To set a robot axis to zero, a gauge pushes this pin into a notch in the next link; otherwise it must stay clear of that link, which turns past. The pin slides in a cartridge whose seat is the datum. Its bore is 4 mm from 10 mm below the seat to 2 mm above, then 7 mm up to its top at 20 mm. A spring, 6 mm outside and 5 inside, stands in the wide part and lifts the pin; it should be 15 mm long at rest. The notch is a 90° cone, 5 mm wide at the mouth and 2 mm at the bottom, in a face 27 mm below the seat; from the cone a 2 mm hole goes on to 4 mm below that face. The pin must not leave its cartridge. Damp air reaches it, and no coating may spoil the fit. With six axes, 12,000 are needed a year.

The tip decides how well zero repeats, so it must not wear or rust. Stainless 420 can be hardened to 50 HRC and needs no coating. The pin is turned from bar, in short lengths close to the collet because it is slender.

The stem is 3.97 mm, a close slide in the 4 mm bore. A 6.8 mm head, 3 mm thick, guides the upper end in the 7 mm bore. The spring pushes on its underside, 17 mm above the seat, and its top lies level with the cartridge, where the gauge can press it.

At rest the tip ends 25 mm below the seat, 2 mm clear of the turning link. It is a cone of nearly 90° with a 1.6 mm flat, so it centres on the notch's flank and sinks in 1.7 mm.

A groove, 3.2 mm across and 0.65 mm wide, just below the cartridge's lower end takes a clip. The clip holds the pin against the spring.

The part in CadQuery (millimetres):

```python
"""Gauge pin."""

import cadquery as cq

GAUGE_REACH = 27
GAUGE_GAP = 2
GAUGE_D = 4
GAUGE_SPRING = (6, 0.5, 2, 17)
GAUGE_CLIP = (3.2, 7, -10.65, -10)

tip = GAUGE_GAP - GAUGE_REACH
radius = (GAUGE_D - 0.03) / 2
head = GAUGE_SPRING[3]
profile = [(0, tip), (1.6 / 2, tip), (radius, tip + 1.2), (radius, head), (6.8 / 2, head), (6.8 / 2, 20), (0, 20)]

inside, outside, start, end = GAUGE_CLIP
groove = cq.Workplane("XY", origin=(0, 0, start)).circle(outside / 2).circle(inside / 2).extrude(end - start)

result = (
    cq.Workplane("XZ")
    .polyline(profile)
    .close()
    .revolve(360, (0, 0), (0, 1))
    .cut(groove)
)
```
